- Joins a robot joint's reducer to the next part of the arm. Datum: the joint's axis and the reducer's output face.
- Reducer: 97 mm output disc; twelve M5 threads on a 72 mm circle from 15°; two 6 mm dowels on it at 0° and 180°, 8 mm out. The disc turns, and stands 3 mm out of a case 113 mm wide.
- Next part: a recess 138 mm wide and 10 mm deep, floor 24 mm away. Ten loose M6 hexagon screws with 12 mm washers stand in it on a 122 mm circle every 30°, none at 0° and 180°. They are tightened from the side. A radial M4 screw at 0°, 5 mm above the floor, sets the angle.
- Middle: a wire tube's hub, 42 mm flange 3 mm thick, 26 mm boss, four M3 screws on 34 mm.
- Around it: a loose ring of 139.4 mm bore.
- 433 N m peak, 600 N m in a hard stop. Grease stays in. 2,000 a year.

The screws already stand in the recess, so the flange must slip over their heads. Its 10 mm lip has ten 12.4 mm keyholes that run into 6.6 mm slots; a 10° turn brings solid metal under the washers. Behind the lip an 8 mm groove lets a spanner in.

Each M6 presses about 9 kN through a washer that is partly over a slot, near 160 MPa. That speaks for 7075-T6, turned, milled and anodised.

Toward the reducer, a 2 mm deep pilot centres the flange. Twelve M5 screws of class 12.9, tightened with 9 N m to 10 kN each, grip with 12 × 10,000 × 0.15 × 0.036 = 648 N m, just over the hard stop. The dowels back them in short radial slots, so they take torque without fighting the pilot. An O-ring seat 59 mm wide keeps the grease in, and the screw heads lie in counterbores, clear of the recess floor.

The part in FreeCAD (millimetres):

```python
"""Output flange 32. Its lip stands on z = 0, the floor of the next part's recess; the reducer's output face lies at z = 24."""

import math

import FreeCAD as App
import Part
from FreeCAD import Vector

PITCH = {2: 0.4, 2.5: 0.45, 3: 0.5, 4: 0.7, 5: 0.8, 6: 1, 8: 1.25, 10: 1.5, 12: 1.75}
CORE = {2: 1.6, 2.5: 2.05, 3: 2.5, 4: 3.3, 5: 4.2, 6: 5, 8: 6.8, 10: 8.5, 12: 10.2}
CLEAR = {2: 2.4, 2.5: 2.7, 3: 3.4, 4: 4.5, 5: 5.5, 6: 6.6, 8: 9, 10: 11, 12: 13.5}
HEAD = {2: 3.8, 2.5: 4.5, 3: 5.5, 4: 7, 5: 8.5, 6: 10, 8: 13, 10: 16}
DRILL_POINT = 140
LEAD_IN = 0.5  # chamfer on pilots and bores
PILOT_PLAY = 0.02  # comes off the radius of a turned spigot
FLOAT = 0.1  # the same for a coupling's lip, and for the end shield, which centres itself on the rotor's bearing
TIGHT = 0.01  # interference or play: on the radius of a dowel or a sliding bearing ring, on the diameter of a pressed ring
DOWEL_SLOT = 0.6  # between the ends' centres of a radial slot, in which a dowel only clocks the piece


class Coupling:
    """Hexagon screws stand in a recess; heads and washers pass keyholes in a lip, and a short turn locks them. Each washer spans its slot, and bears with 160 MPa."""

    pilot = 69  # radius of the recess
    circle = 61  # radius of the screws
    screw = 6
    lip = 10  # thickness of the lip, depth of the recess
    keyhole = 12.4
    gap = 8  # room for the spanner
    twist = 10
    lock = 4  # thread of the radial locating screw
    lock_length = 10
    neck = circle - keyhole / 2 - 0.5


COUPLING_ANGLES = [a for a in range(30, 360, 30) if a != 180]  # the locating screw lies at 0
SPOT_FACE = 0.5


class Kit:
    hub = (21, 3, 13, 17, 3)  # hub of the wire tube: flange radius, thickness, boss radius, screw circle radius, screw


DOWEL_ANGLES = (0, 180)
HUB_HEADROOM = 0.5
O_RING = 1.5
O_RING_SEAT = 1.2
OUTPUT_PILOT = 2
RUNNING_GAP = 0.3


class Reducer:
    """Hollow strain wave unit of the high-torque series, with its crossed roller bearing and seals; diameters."""

    count = 12
    screw = 5
    output = 97
    output_circle = 72
    dowel = (6, 16)  # two of them in the output: diameter, length


class Module:
    band = 14  # black gap at the output
    branch_radius = 74
    skirt = 72  # radius of the bore at the output
    o_ring = 56
    output_length = 25  # of the screws in the output flange
    ring_wall = 2  # of the sliding ring

    flange_thick = Coupling.lip + band
    hub_seat = Kit.hub[1] + Kit.hub[4] + HUB_HEADROOM
    ring_bore = skirt - RUNNING_GAP - ring_wall


def polar(radius, angle, z=0):
    return Vector(radius * math.cos(math.radians(angle)), radius * math.sin(math.radians(angle)), z)


def evenly(count):
    return [(k + 0.5) * 360 / count for k in range(count)]


def broken(corners):
    """Corners (radius, z) of a closed outline; a third number chamfers that corner."""
    points = []
    for k, (r, z, *size) in enumerate(corners):
        if not size:
            points.append((r, z))
            continue
        for other in (corners[k - 1], corners[(k + 1) % len(corners)]):
            share = size[0] / math.hypot(other[0] - r, other[1] - z)
            points.append((r + (other[0] - r) * share, z + (other[1] - z) * share))
    return points


def turned(corners):
    points = [Vector(r, 0, z) for r, z in broken(corners)]
    half = Part.Face(Part.makePolygon(points + [points[0]]))
    return half.revolve(Vector(0, 0, 0), Vector(0, 0, 1), 360)


def point_of(d):
    return d / 2 / math.tan(math.radians(DRILL_POINT / 2))


def thread_depth(screw, engaged):
    return round(engaged + 1.6 * PITCH[screw], 1)


def drill_depth(screw, engaged):
    return round(thread_depth(screw, engaged) + 1.6 * PITCH[screw], 1)


def tapped(screw, engaged):
    """A blind tapped hole from z = 0 downward, for a screw that enters so far."""
    thread, drill, core = thread_depth(screw, engaged), drill_depth(screw, engaged), CORE[screw] / 2
    return turned([(0, 0), (screw / 2, 0), (screw / 2, -thread), (core, -thread), (core, -drill), (0, -drill - point_of(2 * core))])


def lock_grip(face, radius):
    return face.lock_length - (radius - SPOT_FACE - face.pilot) + 0.5


def keyholes(face, radius):
    """What is cut from the lip, which stands on z = 0: ten keyholes, and the thread of the locating screw."""
    half = CLEAR[face.screw] / 2
    inner, outer, end = face.circle - half, face.circle + half, face.twist
    # The slot ends square inside the keyhole
    outline = Part.Wire([
        Part.Arc(polar(inner, 0), Vector(face.circle, -half, 0), polar(outer, 0)).toShape(),
        Part.Arc(polar(outer, 0), polar(outer, end / 2), polar(outer, end)).toShape(),
        Part.LineSegment(polar(outer, end), polar(inner, end)).toShape(),
        Part.Arc(polar(inner, end), polar(inner, end / 2), polar(inner, 0)).toShape(),
    ])
    slot = Part.Face(outline).extrude(Vector(0, 0, face.lip + 1))
    cuts = []
    for angle in COUPLING_ANGLES:
        cuts.append(slot.rotated(Vector(0, 0, 0), Vector(0, 0, 1), angle))
        cuts.append(Part.makeCylinder(face.keyhole / 2, face.lip + 1, polar(face.circle, angle + face.twist)))
    lock = tapped(face.lock, lock_grip(face, radius))
    lock.Placement = App.Placement(Vector(face.pilot, 0, face.lip / 2), App.Rotation(Vector(0, 1, 0), 90))
    return cuts + [lock]


def lip_corners(face):
    """Lip and spanner groove of the entering side."""
    pilot, back = face.pilot - FLOAT, face.lip + face.gap
    return [(pilot, 0, LEAD_IN), (pilot, face.lip), (face.neck, face.lip), (face.neck, back)]


def flange_section(j):
    hub, _, bore, _, _ = Kit.hub
    back, rim, seal = j.flange_thick, round(j.ring_bore - 0.2, 1), j.o_ring / 2 + O_RING
    pilot = Reducer.output / 2 + PILOT_PLAY
    outside = [*lip_corners(Coupling), (rim, Coupling.lip + Coupling.gap), (rim, back + OUTPUT_PILOT, LEAD_IN)]
    inside = [(hub + 0.5, 0, LEAD_IN), (hub + 0.5, j.hub_seat), (bore, j.hub_seat, LEAD_IN), (bore, back - O_RING_SEAT),
              (seal, back - O_RING_SEAT), (seal, back), (pilot, back), (pilot, back + OUTPUT_PILOT, LEAD_IN)]
    return outside + inside[::-1]


def output_seat(j):
    """Depth of the counterbores in the output flange."""
    return j.flange_thick - j.output_length + 1.5 * Reducer.screw


def dowel_room():
    """Depth of the dowels' slots in the output flange."""
    return Reducer.dowel[1] / 2 + 0.5


def dowel_slot(z):
    x, r = DOWEL_SLOT / 2, Reducer.dowel[0] / 2 + TIGHT
    outline = Part.Wire([
        Part.LineSegment(Vector(-x, -r, 0), Vector(x, -r, 0)).toShape(),
        Part.Arc(Vector(x, -r, 0), Vector(x + r, 0, 0), Vector(x, r, 0)).toShape(),
        Part.LineSegment(Vector(x, r, 0), Vector(-x, r, 0)).toShape(),
        Part.Arc(Vector(-x, r, 0), Vector(-x - r, 0, 0), Vector(-x, -r, 0)).toShape(),
    ])
    slot = Part.Face(outline).extrude(Vector(0, 0, dowel_room()))
    return slot.translated(Vector(Reducer.output_circle / 2, 0, z - dowel_room()))


def make_output_flange(j):
    gear, (_, thick, _, circle, screw) = Reducer, Kit.hub
    flange = turned(flange_section(j))
    flange = flange.cut(keyholes(Coupling, j.branch_radius))

    holes = []
    for angle in evenly(gear.count):
        place = polar(gear.output_circle / 2, angle)
        holes.append(Part.makeCylinder(CLEAR[gear.screw] / 2, j.flange_thick + 1, place))
        holes.append(Part.makeCylinder((HEAD[gear.screw] + 0.5) / 2, output_seat(j), place))
    flange = flange.cut(holes)

    # the pilot centres it, and the dowels take only torque
    slot = dowel_slot(j.flange_thick)
    flange = flange.cut([slot.rotated(Vector(0, 0, 0), Vector(0, 0, 1), a) for a in DOWEL_ANGLES])

    threads = []
    for angle in evenly(4):
        hole = tapped(screw, 2 * screw + 2 - thick)
        hole.Placement = App.Placement(polar(circle, angle, j.hub_seat), App.Rotation(Vector(1, 0, 0), 180))
        threads.append(hole)
    return flange.cut(threads).removeSplitter()


result = make_output_flange(Module)
Part.show(result)
```
